- The robot has no suspension: this tyre gives it both grip and springing.
- Datum: tyre's middle plane, z along the axle.
- Axle height 65 mm. The next wheel's axle is 148 mm away, and the body wall stands at z = 43.5 on one side. A screwdriver must pass between wall and tyre.
- Rim: seats of 27 mm radius from z = ±20.5 to ±24.5, each between an inner rib of 28.5 mm radius and an outer lip of 30.5 mm. Glued after fitting.
- A foam ring inside backs the tread.
- Load 8.2 N. The tyre is dragged sideways in every turn on the spot.
- Dry floors, soil and grass. The tread has a running direction, yet one tyre must serve left and right wheels.
- 8,000 a year.

Springing under only 8.2 N needs a thin, supple wall, so I mould a hollow tyre in natural rubber, 1.8 mm thick at the bottom of the tread grooves.

Each half of the tread has 18 slanting bars, about 3 mm high, with two conical studs on each. The inner studs reach the 65 mm radius. The halves are staggered by half a pitch, 10 degrees, so that one half's bars meet the ground between the other's and the tyre rolls more evenly. Turned round on its rim, the same tyre points its chevrons the other way, which suits the opposite wheel.

It is 59 mm wide, which leaves 14 mm to the body wall for the screwdriver. The beads are 4 mm wide and fill the rim's grooves.

Inside, the tyre is 113 mm across but opens only 54 mm at the beads. To pass over a solid core, a bead must stretch to 2.1 times its size, and soft natural rubber bears about five times before it breaks. So it is cured round a one-piece steel core, as model car tyres are. That leaves the mould with the tyre, which is then stretched off it, one bead first.

The part in build123d (millimetres):

```python
"""Tyre."""

import math
from build123d import *

TYRE_D = 130  # over the studs
RIM_D, RIM_W, LIP_T = 61, 53, 2
SEAT_R = 27
BEAD_W = 4
LIP_Z = RIM_W / 2 - LIP_T
BEAD_Z = LIP_Z - BEAD_W
DRAFT = 1
TYRE_W = 59
TYRE_WALL = 1.8
BAR_R, BAR_ARC, BAR_EDGE_Z, BAR_SHOULDER = 61.5, 15, 26, (52, TYRE_W / 2)  # the crown is round for so many degrees to each side
CASE_R, CASE_ARC, CASE_END = 58.3, 21, (44, 29.3)
LINING = CASE_R - TYRE_WALL, CASE_ARC, (43, 26.9)  # radius, arc and end of the inside
SIDEWALL = [(33.5, 26.8), (42, 28.6)]
BARS = 18
GROOVE = [(-0.3, -7.3, 13.4), (16, 1.2, 14), (23, 4.4, 14.4), (32, 4.4, 14.8)]  # z, place round the tyre, width
GROOVE_DEPTH, GROOVE_LEAN = 23, 16
STUDS = [(6.5, -3.7, TYRE_D / 2), (21, 3.2, 62)]  # z, angle on the bar, radius of the tip
STUD_TIP, STUD_ROOT, STUD_H = 2.2, 5.2, 5
DOWN = (Align.CENTER, Align.CENTER, Align.MAX)


def lean(height, angle=DRAFT):
    return height * math.tan(math.radians(angle))


def mirrored(points):
    return [(r, -z) for r, z in reversed(points)]


def crown(radius, angle, end):
    """Inside a BuildLine: an arc across the tread, and a tangent arc down each shoulder."""
    arc = CenterArc((0, 0), radius, -angle, 2 * angle)
    TangentArc(arc @ 1, end, tangent=arc % 1)
    TangentArc(arc @ 0, *mirrored([end]), tangent=-(arc % 0))


def tyre_inside():
    """The room in the tyre, from its beads outward."""
    with BuildPart() as room:
        with BuildSketch(Plane.XZ):
            with BuildLine():
                crown(*LINING)
                wall = [(SEAT_R, BEAD_Z), (RIM_D / 2 - 1, BEAD_Z), (SIDEWALL[0][0], SIDEWALL[0][1] - TYRE_WALL), LINING[2]]
                Polyline(*mirrored(wall), *wall)
            make_face()
        revolve(axis=Axis.Z)
    return room.part


def tread_groove(side):
    """What is left out between two bars of one half of the tread."""
    with BuildPart() as groove:
        for way, mode in ((1, Mode.ADD), (-1, Mode.INTERSECT)):  # both flanks lean in
            with BuildSketch(Plane.YZ.offset(BAR_R + 1)):
                flank = [(place + way * width / 2, side * z) for z, place, width in GROOVE]
                Polygon(*[*flank, (-way * BAR_R, flank[-1][1]), (-way * BAR_R, flank[0][1])][::way * -side], align=None)
            extrude(amount=GROOVE_DEPTH, dir=(-1, -way * lean(1, GROOVE_LEAN), 0), mode=mode)
        with BuildSketch(Plane.XZ):
            with BuildLine():
                crown(CASE_R, CASE_ARC, CASE_END)
                beside = [(SEAT_R, TYRE_W), (CASE_END[0] - 1, TYRE_W), CASE_END]
                Polyline(*mirrored(beside), *beside)
            make_face()
        revolve(axis=Axis.Z, mode=Mode.SUBTRACT)
    return groove.part


pitch = 360 / BARS
with BuildPart() as tyre:
    with BuildSketch(Plane.XZ):
        with BuildLine():
            arc = CenterArc((0, 0), BAR_R, -BAR_ARC, 2 * BAR_ARC)
            for end, side in ((arc @ 0, -1), (arc @ 1, 1)):
                slope = Line(end, (end.X - lean(BAR_EDGE_Z - abs(end.Y), BAR_ARC), side * BAR_EDGE_Z))
                TangentArc(slope @ 1, (BAR_SHOULDER[0], side * BAR_SHOULDER[1]), tangent=slope % 1)
            bead = [(SEAT_R, LIP_Z), (RIM_D / 2 + 0.2, LIP_Z + 0.2), (RIM_D / 2 + 0.6, SIDEWALL[0][1] - 0.5), SIDEWALL[0]]
            Polyline(*mirrored(bead), *bead)
            ThreePointArc(*SIDEWALL, BAR_SHOULDER)
            ThreePointArc(*mirrored([*SIDEWALL, BAR_SHOULDER]))
        make_face()
    revolve(axis=Axis.Z)
    for side, stagger in ((-1, 0), (1, pitch / 2)):
        for z, angle, tip in STUDS:
            with PolarLocations(0, BARS, stagger + angle), Locations(Location((tip, 0, side * z), (0, 90, 0))):
                Cone(STUD_ROOT / 2, STUD_TIP / 2, STUD_H, align=DOWN)
    for side, stagger in ((-1, 0), (1, pitch / 2)):
        groove = tread_groove(side)
        with PolarLocations(0, BARS, stagger + pitch / 2):
            add(groove, mode=Mode.SUBTRACT)
    add(tyre_inside(), mode=Mode.SUBTRACT)

result = tyre.part
```
